A bulkhead in the nose pod of a hand-launched model glider. It carries the ends of two equipment trays and holds the thin belly in shape.

Datum: x behind the nose, y from the centreline, z up from the ground line, in mm.
- Front face at x 144. The shell there is 0.5 thick. Its outside is 42.7 each side at z 59 and reaches down to z 10.8, along a superellipse of exponent 2.2.
- Two 3 mm trays, tops at z 48 and z 30, each end here in a central tab 20 wide. A switch bracket is glued to the front face above z 48.
- A keel strip, 3 thick and 7 deep, runs past along the belly with its lower edge at z 11.6.
- A 100 g battery lies on the upper tray just ahead and must not slide back.
- Stay below z 58, to clear the canopy's sill along both sides and leave room for leads.
- Load: 3 N on the upper tab at 5 g, plus belly landings on grass.
- 150 a year.

The part is a flat plate with slots, so I laser-cut it from 3 mm birch plywood. It needs no tool, and wood glues well to the trays and the shell.

The outline follows the shell's inside with 0.18 mm for glue at the front face. The cut edge is square and the shell widens toward the tail, so the gap opens to about 0.6 mm at the rear face, and I fill it with thickened epoxy. I stop the top at z 52. That is 4 mm above the upper tray, enough to catch the battery's rear end and to glue the switch bracket, while leaving the space above free.

Each tray tab gets a closed slot of 20.3 × 3.3 mm, which gives 0.3 mm in all to line the tray up before it is bonded. A notch 3.3 mm wide rises from the belly to z 15, about half the keel's depth, so that keel and bulkhead interlock and neither is cut through. At 3 N the tab's bearing stress is 3 / (20 × 3) = 0.05 MPa, so landing knocks and handling govern. Two 14 mm holes lie between the tray levels, clear of both slots.

CAD program (build123d, mm):

```python
"""Tray former, laid flat: x is the brief's y, y is its z, and the rear face lies on z = 0, the front face on z = 3.

In HULL and TRAY_FORMER_X, x is negative behind the nose."""

import math
from bisect import bisect
from build123d import *

HULL = [(0, 1.5, 65.5, 69.5, 67.5), (-4, 4.5, 61, 74, 67), (-12, 9, 53.5, 81, 65), (-30, 16, 42, 93, 62), (-65, 27, 29, 111.5, 59),
        (-110, 37, 17, 129.5, 59), (-170, 46, 7.5, 148, 59), (-215, 49.5, 4.5, 160.5, 59), (-250, 50, 4, 164.5, 59), (-300, 49, 5, 158, 59),
        (-380, 45.5, 8, 146, 59), (-480, 40.5, 11.5, 132, 59), (-600, 35, 14.5, 117.5, 60), (-750, 29.5, 20, 105.5, 61),
        (-880, 25, 26.5, 99, 62), (-970, 20.5, 34, 92.5, 63), (-1020, 16.5, 41.5, 86, 63), (-1040, 14.5, 45, 82.5, 63)]
HULL_FULLNESS = (2.4, 2.2)  # above and below the widest line; 2 is an ellipse
HULL_WALL = 0.5
SEAM_BEAD, SIDE_PLAY = 0.15, 0.12  # room for glue along the belly, where the shell's two halves meet; taken off the half width from HULL_INSIDE inward, so not off this outline
BOND = 0.19
FORMER_BOND = 0.18
SLOT_PLAY = 0.3  # round a tab or pin that is lined up, then bonded, in a laser-cut or sintered seat
HULL_INSIDE = HULL_WALL + BOND
PLY = 3
TRAY_FORMER_X = -144
TRAY_FORMER_TOP = 52
KEEL_DEPTH = 7
BATTERY_TRAY_Z = 48
RADIO_TRAY_Z = 30
TRAY_TAB = 20


def between(rows, at):
    """The row of a table at any place along its first column, on a smooth curve through the given rows."""
    rows = sorted(rows)
    k = min(max(bisect([r[0] for r in rows], at) - 1, 0), len(rows) - 2)

    def slope(i, c):
        before, after = [(rows[j + 1][c] - rows[j][c]) / (rows[j + 1][0] - rows[j][0]) for j in (max(i - 1, 0), min(i, len(rows) - 2))]
        a, b = rows[i][0] - rows[max(i - 1, 0)][0], rows[min(i + 1, len(rows) - 1)][0] - rows[i][0]
        return (before * b + after * a) / (a + b)

    h = rows[k + 1][0] - rows[k][0]
    t = (at - rows[k][0]) / h
    return [(1 + 2 * t) * (1 - t) ** 2 * rows[k][c] + t * t * (3 - 2 * t) * rows[k + 1][c] + h * t * (1 - t) * ((1 - t) * slope(k, c) - t * slope(k + 1, c))
            for c in range(1, len(rows[0]))]


def curve(points, closed=False):
    """A spline with one step of its parameter from point to point."""
    return Edge.make_spline([Vector(p) for p in points], periodic=closed, parameters=list(range(len(points) + closed)))


def hull_row(x, wall=0.0):
    """Half width, keel, crown and widest line of the fuselage at x, that far inside its skin."""
    row, ahead = between(HULL, x), between(HULL, x + 0.1)
    width, keel, crown = (v + way * wall * math.hypot(1, (a - v) / 0.1) for v, a, way in zip(row, ahead, (-1, 1, -1)))
    return width - SIDE_PLAY * (wall >= HULL_INSIDE), keel, crown, row[3]


def hull_points(x, wall=0.0, less=0.0, count=28):
    """The fuselage's section at x, from the right side over the crown and back under the keel."""
    width, keel, crown, widest = hull_row(x, wall)
    points = []
    for k in range(count):
        c, s = -math.cos(2 * math.pi * k / count), math.sin(2 * math.pi * k / count)
        n, high = (HULL_FULLNESS[0], crown - widest) if s > 0 else (HULL_FULLNESS[1], widest - keel)
        r = (abs(c) ** n + abs(s) ** n) ** (-1 / n)
        points.append((x, (width - less) * r * c, widest + (high - less) * r * s))
    return points


def both_ways(size):
    return -size / 2, size / 2


ALL = (-1200, 1200)


def hull_face(x, wall):
    """The fuselage's section laid flat: its x is the fuselage's y, its y the height."""
    return Face(Wire([curve([(y, z) for _, y, z in hull_points(x, wall)], True)]))


def halving(x, line):
    """Height at which a bulkhead at x and the keel (1), or a like strip under the crown (2), are halved into each other. Only the keel counts here."""
    return hull_row(x, HULL_INSIDE)[line] + (KEEL_DEPTH / 2 if line == 1 else -KEEL_DEPTH / 2)


def patch(x, y):
    """A flat rectangle between pairs of x and y."""
    return Face(Wire.make_polygon([(min(x), min(y)), (max(x), min(y)), (max(x), max(y)), (min(x), max(y))]))


def tray_slot(top, width):
    return patch(both_ways(width + SLOT_PLAY), (top - PLY - SLOT_PLAY / 2, top + SLOT_PLAY / 2))


def low_former(x, *trays):
    """A bulkhead in the belly that carries trays and stands on the keel."""
    with BuildPart() as former:
        with BuildSketch():
            add(hull_face(x, HULL_WALL + FORMER_BOND))
            add(patch(ALL, (hull_row(x, HULL_INSIDE + SEAM_BEAD)[1], TRAY_FORMER_TOP)), mode=Mode.INTERSECT)
            add([tray_slot(top, TRAY_TAB) for top in trays], mode=Mode.SUBTRACT)
            add(patch(both_ways(PLY + SLOT_PLAY), (0, halving(x, 1))), mode=Mode.SUBTRACT)
            with Locations([(y, (BATTERY_TRAY_Z + RADIO_TRAY_Z) / 2) for y in both_ways(hull_row(x)[0] + 5)]):
                Circle(7, mode=Mode.SUBTRACT)
        extrude(amount=PLY, dir=(0, 0, 1))
    return former.part


result = low_former(TRAY_FORMER_X, BATTERY_TRAY_Z, RADIO_TRAY_Z)
```
